- Thigh and shin of a toy footballer's kicking leg.
- Datum: the hip axis; x outward from the robot's middle, y backward, z up, in mm.
- It swings 50 degrees forward on a fixed 3 mm steel shaft, between the body (keep beyond x = 11.8) and a cover's boss at x = 25.2. The cover also hangs outside the thigh, from x = 25.7 to 29.2. Its lower edge there runs from (y, z) = (-10.7, -3.2) to (1.6, -5.7) and up to (12, 2), and the knee and shin must swing clear of it.
- A drive lever is glued on from inside. Its plate fills x 11.8 to 13.8 down to z = -5.4, with a tongue 13.4 wide inside the leg to z = -8.8. It has a 5.2 hub to x = 16.6, bored 3.12 for the shaft, and two 2.1 pegs to x = 16.8, at y ±6, z 1.5.
- The lever brings up to 75 mN m from the drive. It also holds the leg at its end stops, where a child may push the foot with 5 N, 50 mm below the hip.
- A shin guard 1 thick is glued on outside, with 2 mm pegs at (y, z) = (4.5, -19.5) and (11, -27).
- The boot has a 4.6 bore at x 21.8, y 11.2, down to z = -41, with a slot 1.8 wide running 4.5 back from its centre to z = -39.1. A 2 × 6 screw comes up through it. The boot's top is at z = -35.7, but from y = 16.5 backward its heel climbs, past (y, z) = (21, -30.4), to z = -28.6 at y = 23.
- 200,000 a year.

A leg that is thrown forward should be light, so it is a hollow ABS shell with walls of 1.2 mm, and 2.2 mm in the shin round the guard. It is open toward the body, where the lever caps the top. It is drawn along x.

The hip turns in a bore 8 mm long, through a boss that reaches inward from the outer dome. For the mould's draft it widens from 3.1 mm at the dome to 3.27 mm at its inner end, so alone it would let the foot, 50 mm down, wobble 1.2 mm each way. The lever's bore, whose far end is 12.7 mm from the dome's, holds that to (0.05 + 0.06) / 12.7 × 50 = 0.4 mm. The torque between lever and leg, 5 × 50 = 250 mN m at worst, goes through two 2.2 mm sockets, each 6.2 mm from the axis: 250 / (2 × 6.2) = 20 N a peg, or 20 / (2.1 × 3) = 3 MPa on the plastic. Their 4.2 mm bosses are webbed into the thigh's wall.

The shin is sunk 1 mm where the guard lies, so the guard ends flush, and has two 2.2 mm holes for its pegs.

At the ankle a 4.4 mm tenon enters the boot, and a key 1.6 mm thick behind it stops the boot turning. The screw's pilot runs up the tenon, across the mould's draw, so it needs a side core.

The model, in CadQuery:

```python
"""Left leg."""

import math
import cadquery as cq

WALL = 1.2
DRAFT = math.tan(math.radians(1))
RIB_DRAFT = math.tan(math.radians(0.6))
GAP = 0.1  # between shells
PILOT_D = 1.6  # for a 2 mm tapping screw
BOSS_D = 4.2


def polar(r, angle, about=(0, 0)):
    return about[0] + r * math.cos(math.radians(angle)), about[1] + r * math.sin(math.radians(angle))


def bearing(a, b):
    return math.degrees(math.atan2(b[1] - a[1], b[0] - a[0]))


HIP_SHAFT_D = 3
CASE_X = 11.5
LEG_X = CASE_X + 0.3
CAP_X = 13.8
CAP_SEAM = -5.5
THIGH = [(-10.4, 9.3, 9), (-7.2, -15.7), (8.1, -15.7), (9.7, 9.3, 8.6)]
THIGH_X, HUB_X = 21.4, 24.9
KNEE = [(-7.3, -11, 1.5), (-6.7, -15.3), (11, -15.3), (10, -8.3, 1.5)]
KNEE_X = 25.6
SHIN = [(-8, -11.6, 11.4, 31.2), (-26, 0.4, 19.6, 30.2), (-37, 7.7, 20, 29.2)]  # (z, front, back, outer x)
SHIN_SIDE = [(-9.6, -18.2), (-4.6, -12.4), (13, -10.3), (25, -10.3), (25, -21), (16.5, -34.2), (-9.6, -35.6)]
GUARD = [(-12, -17), (1, -16.4), (9, -13), (12, -13.6), (16.4, -26), (11, -32.4), (-12, -33.4)]
GUARD_X = 13.6
GUARD_T = 1.0
GUARD_PEGS = [(4.5, -19.5), (11, -27)]
ANKLE = (21.8, 11.2)  # (x, y)
ANKLE_D, ANKLE_END = 4.4, -41
LEVER_PEGS = [(-6, 1.5), (6, 1.5)]
BOOT_TOP = -35.7

SIDE = "YZ"
PLAN = "XY"
MIDDLE = (0, 0)


def cornered(corners):
    return [(c[0], c[1], c[2] if len(c) > 2 else 0) for c in corners]


def inward(corners):
    """The normal of each side, pointing into the outline."""
    sides = list(zip(corners, corners[1:] + corners[:1]))
    turn = math.copysign(1, sum(a[0] * b[1] - b[0] * a[1] for a, b in sides))
    return [cq.Vector(a[1] - b[1], b[0] - a[0]).normalized() * turn for a, b in sides]


def inset(corners, by):
    """The outline moved inward, by one size or by one for each side."""
    corners = cornered(corners)
    by = by if isinstance(by, list) else [by] * len(corners)
    normals, moved = inward(corners), []
    for k, (u, v, r) in enumerate(corners):
        m, n = normals[k - 1], normals[k]
        cross = m.x * n.y - m.y * n.x
        convex = math.copysign(1, m.dot(cq.Vector(*corners[(k + 1) % len(corners)][:2]) - cq.Vector(u, v)))
        radius = r and max(r - convex * min(by[k - 1], by[k]), 0.3)
        moved.append((u + (by[k - 1] * n.y - by[k] * m.y) / cross, v + (by[k] * m.x - by[k - 1] * n.x) / cross, radius))
    return moved


def outline(corners, height=0, plane=SIDE):
    """A closed wire through the corners, rounded where they have a radius."""
    corners, ends = cornered(corners), []
    for k, (u, v, r) in enumerate(corners):
        p = cq.Vector(u, v)
        a, b = ((cq.Vector(*c[:2]) - p).normalized() for c in (corners[k - 1], corners[(k + 1) % len(corners)]))
        if r:
            half = math.acos(a.dot(b)) / 2
            reach = r / math.tan(half)
            ends.append((p + a * reach, p + (a + b).normalized() * (r / math.sin(half) - r), p + b * reach))
        else:
            ends.append((p, None, p))
    start = ends[0][0]
    wire = cq.Workplane(plane).workplane(offset=height).moveTo(start.x, start.y)
    for (_, middle, last), (following, _, _) in zip(ends, ends[1:] + ends[:1]):
        if middle is not None:
            wire = wire.threePointArc(middle, last)
        wire = wire.lineTo(following.x, following.y)
    return wire.close()


def lofted(rows, plane=SIDE, wall=0):
    """A solid through rows of (height over the plane, outline). With a wall: the room inside it, which runs on past both ends."""
    if wall:
        middles = [[(cq.Vector(*a[:2]) + cq.Vector(*b[:2])) * 0.5 for a, b in zip(c, c[1:] + c[:1])] for _, c in rows]
        slopes = [[(q - p).dot(n) / (rows[k + 1][0] - rows[k][0]) for p, q, n in zip(middles[k], middles[k + 1], inward(rows[k][1]))] for k in range(len(rows) - 1)]
        room = []
        for k, (height, corners) in enumerate(rows):
            near = slopes[max(k - 1, 0):k + 1]
            step = -1 if k == 0 else 1 if k == len(rows) - 1 else 0
            room.append((height + step, inset(corners, [max(s * step + wall * math.hypot(1, s) for s in side) for side in zip(*near)])))
        rows = room
    wires = [outline(corners, height, plane).val() for height, corners in rows]
    return cq.Workplane(obj=cq.Solid.makeLoft(wires, True))


def mound(corners, foot, top, bevel=(0, 0), wall=0):
    """A drafted body that stands on its outline, with a bevel (high, wide) round its top. With a wall: the room inside it."""
    high, wide = bevel
    base = inset(corners, wall) if wall else corners
    lean = lambda x: DRAFT * (x - foot)
    rows = [(foot - bool(wall), inset(base, lean(foot - bool(wall))))]
    if not high:
        return lofted(rows + [(top - wall, inset(base, lean(top - wall)))])
    ease = math.tan(math.atan2(wide, high) / 2)
    shoulder = top - high - wall * ease
    growth = (top - wall - shoulder) / high
    rows += [(shoulder, inset(base, lean(shoulder))), (top - wall, inset(base, lean(top - wall) + wide * growth))]
    return lofted(rows)


def rib(corners, root, tip):
    """An extrusion that narrows from its root to its tip."""
    return lofted([(root, inset(corners, 0)), (tip, inset(corners, RIB_DRAFT * abs(tip - root)))])


def slab(corners, start, end):
    return outline(corners, start).extrude(end - start)


def opening(corners, start, end):
    """A cut with draft, which has its outline at end and grows toward start."""
    return lofted([(start, inset(corners, -RIB_DRAFT * abs(end - start))), (end, inset(corners, 0))])


def box(u0, u1, v0, v1):
    return [(u0, v0), (u1, v0), (u1, v1), (u0, v1)]


def cone(at, r0, r1, start, end, plane=SIDE):
    axes = cq.Plane.named(plane)
    direction = axes.zDir * math.copysign(1, end - start)
    return cq.Workplane(obj=cq.Solid.makeCone(r0, r1, abs(end - start), axes.toWorldCoords((*at, start)), direction))


def boss(at, d, root, tip, plane=SIDE):
    """A round post, or the pin that cores a hole: d at its tip, with draft."""
    return cone(at, d / 2 + RIB_DRAFT * abs(tip - root), d / 2, root, tip, plane)


def rod(at, d, start, end, plane=SIDE):
    return cq.Workplane(plane).workplane(offset=start).moveTo(*at).circle(d / 2).extrude(end - start)


def seat(at, d, mouth, floor, plane=SIDE, shape=rod):
    """A hole with a lead-in at its mouth."""
    start = mouth - math.copysign(0.05, floor - mouth)
    lead_in = cone(at, d / 2 + 0.4, d / 2 - 0.05, start, start + math.copysign(0.45, floor - mouth), plane)
    return shape(at, d, start, floor, plane).union(lead_in)


def pilot(at, mouth, floor, plane=SIDE, d=PILOT_D):
    """A cored hole with draft, for a tapping screw or a running pin."""
    return seat(at, d, mouth, floor, plane, boss)


def tied(at, d, toward, root, tip):
    """A boss along x with a web of its own width that runs toward that angle, into a wall."""
    corner = lambda along, side: polar(side * d / 2, toward + 90, polar(along, toward, at))
    return rib([(*corner(-d / 2, 1), d / 2 - 0.2), (*corner(-d / 2, -1), d / 2 - 0.2), corner(d + 1, -1), corner(d + 1, 1)], root, tip)


def shin(wall=0):
    rows = [(z, [(5, front - 0.3), (x, front + 0.7, 4.6), (x, back - 3.2, 2.6), (x - 2.4, back - 0.4, 2.6), (5, back)]) for z, front, back, x in SHIN]
    return lofted(rows[::-1], PLAN, wall).intersect(mound(SHIN_SIDE, LEG_X - 2, 40, wall=min(wall, WALL)))


def hub_dome(wall=0):
    profile = inset([(THIGH_X - 3, 0), (THIGH_X - 3, 8.95), (THIGH_X + 1.9, 8.9, 3), (HUB_X - 0.2, 5.2, 4), (HUB_X, 0)], [0, wall, wall, wall, 0])
    return outline(profile, plane=PLAN).revolve(360, (0, 0, 0), (1, 0, 0))


def leg_bodies(wall=0):
    return [mound(THIGH, LEG_X, THIGH_X + 1, (1, 1), wall), hub_dome(wall), mound(KNEE, LEG_X - 0.5, KNEE_X, (0.8, 0.8), wall), shin(wall and wall + GUARD_T)]


def guard_zone(play=0):
    return opening(inset(GUARD, 0.1 - play), 35, GUARD_X - play)


def leg_cuts():
    return [slab(box(-20, 30, -45, 15), 0, LEG_X), slab(box(-15, 15, CAP_SEAM, 15), 0, CAP_X)]


def make_left_leg():
    x, y = ANKLE
    thigh, hub, knee, shank = leg_bodies()
    leg = thigh.union(hub.add(knee).add(shank))
    leg = leg.cut(guard_zone(GAP).cut(shin(GUARD_T + 0.03)).intersect(shin(-0.5)))
    for end in (LEG_X + 0.6, x + 5):  # the ankle
        leg = leg.union(rib(box(y - 3.4, y + 4.6, BOOT_TOP + 0.05, -33), x, end))
    # the boot's tenon and key
    leg = leg.union(rod(ANKLE, ANKLE_D, -33.6, ANKLE_END, PLAN))
    leg = leg.union(slab(box(y, y + 4.4, ANKLE_END + 2, -33.6), x - 0.8, x + 0.8))
    for cut in leg_bodies(WALL) + leg_cuts():
        leg = leg.cut(cut)

    leg = leg.union(boss(MIDDLE, 5.6, HUB_X - 0.7, CAP_X + 3))
    thigh, hub = leg_bodies(WALL / 2)[:2]
    inside = thigh.union(hub)
    for at in LEVER_PEGS:
        leg = leg.union(tied(at, BOSS_D, bearing(MIDDLE, at), HUB_X, CAP_X).intersect(inside))

    leg = leg.cut(pilot(MIDDLE, CAP_X + 3, HUB_X + 0.1, d=HIP_SHAFT_D + 0.1))
    for at in LEVER_PEGS:
        leg = leg.cut(seat(at, 2.2, CAP_X, CAP_X + 3.3))
    for at in GUARD_PEGS:
        leg = leg.cut(rod(at, 2.2, 26, 33))
    return leg.cut(pilot(ANKLE, ANKLE_END, ANKLE_END + 5.4, PLAN))


result = make_left_leg()
```
